- Frame for a small window in the domed hatch of a submersible.
- Dome: 12.7 mm steel, 547.7 mm outside radius, with a 165.3 mm hole. The frame is welded in from both sides.
- Datum: the frame's outer face, 2 mm below where the dome's surface would be at the hole's centre.
- Window: acrylic disc, 165 mm across and 32 mm thick, over a rubber gasket squeezed to 1.35 mm. A 3 mm ring lies on top.
- Eight M6 x 45 screws on a 138 mm circle pass through all three into the frame.
- Clear view: at least 90 mm.
- Load: 3.67 MPa on the whole disc. No leak path into the cabin along a screw.
- Seawater. One needed each year.

The disc pushes on its frame with 21,400 mm² x 3.67 MPa = 78 kN. A 100 mm bore leaves a rim 32.5 mm wide, and the pressure on it is about 6 MPa, which is easy for gasket and acrylic.

Thickness comes from the welds. The dome falls away by about 6 mm at the hole's edge. At 22 mm thick the frame stands about 4 mm proud outside and 5 mm inside, which gives a corner for a weld on each side.

The same thickness keeps the screw holes blind. The threads are 11 mm deep and the drill stops at about 14.5 mm, so over 7 mm of steel remains. The screws enter by 8.6 mm.

S355 matches the dome. The blank is turned from heavy tube, which already has most of the bore. The outer face is ground flat and the holes are drilled and tapped only after welding, because heat would spoil both.

The model, in build123d:

```python
"""Hatch port seat."""

import math
from build123d import *

PITCH = {3: 0.5, 4: 0.7, 5: 0.8, 6: 1, 8: 1.25, 10: 1.5, 12: 1.75, 16: 2}  # ISO metric coarse
PORT_BOLTS = 8
LIGHT_D = 165
LIGHT_BORE = 100
LIGHT_SEAT_T = 22
LIGHT_PCD = 138
LIGHT_TAP = 11
Z = Vector(0, 0, 1)
LOW = (Align.CENTER, Align.CENTER, Align.MIN)


def sin(a):
    return math.sin(math.radians(a))


def cos(a):
    return math.cos(math.radians(a))


def tan(a):
    return math.tan(math.radians(a))


def polar(r, angle, about=(0, 0)):
    return (about[0] + r * cos(angle), about[1] + r * sin(angle))


def circle_of(pcd, count, start=0.5):
    return [polar(pcd / 2, 360 * (k + start) / count) for k in range(count)]


def up(z):
    return Pos(0, 0, z)


FLIP = Rot(180, 0, 0)


def drum(d, z0, z1, mode=Mode.ADD):
    with Locations((0, 0, z0)):
        Cylinder(d / 2, z1 - z0, align=LOW, mode=mode)


def bore(d, z0, z1):
    drum(d, z0, z1, Mode.SUBTRACT)


def drill_point(d, z):
    with Locations(up(z) * FLIP):
        Cone(d / 2, 0, d / 2 / tan(59), align=LOW, mode=Mode.SUBTRACT)


def blind_tap(places, d, depth):
    """Threads of that depth below each place, drilled two pitches deeper."""
    core, deep = round(d - PITCH[d] + 0.01, 1), depth + 2 * PITCH[d]
    with Locations(*places):
        bore(d, -depth, 0)
        bore(core, -deep, 0)
        drill_point(core, -deep)


def lead_in(part, size, *rims):
    """Chamfers the round edges given as (diameter, height)."""
    circles = part.edges().filter_by(GeomType.CIRCLE)
    chamfer([e for e in circles for d, z in rims if abs(2 * e.radius - d) < 1e-3 and (e.arc_center - Z * z).length < 1e-3], size)


LIGHT_HOLES = circle_of(LIGHT_PCD, PORT_BOLTS)

with BuildPart() as seat:
    drum(LIGHT_D, -LIGHT_SEAT_T, 0)
    bore(LIGHT_BORE, -LIGHT_SEAT_T, 0)
    lead_in(seat, 1, (LIGHT_D, -LIGHT_SEAT_T), (LIGHT_BORE, 0), (LIGHT_BORE, -LIGHT_SEAT_T))
    blind_tap(LIGHT_HOLES, 6, LIGHT_TAP)

result = seat.part
```
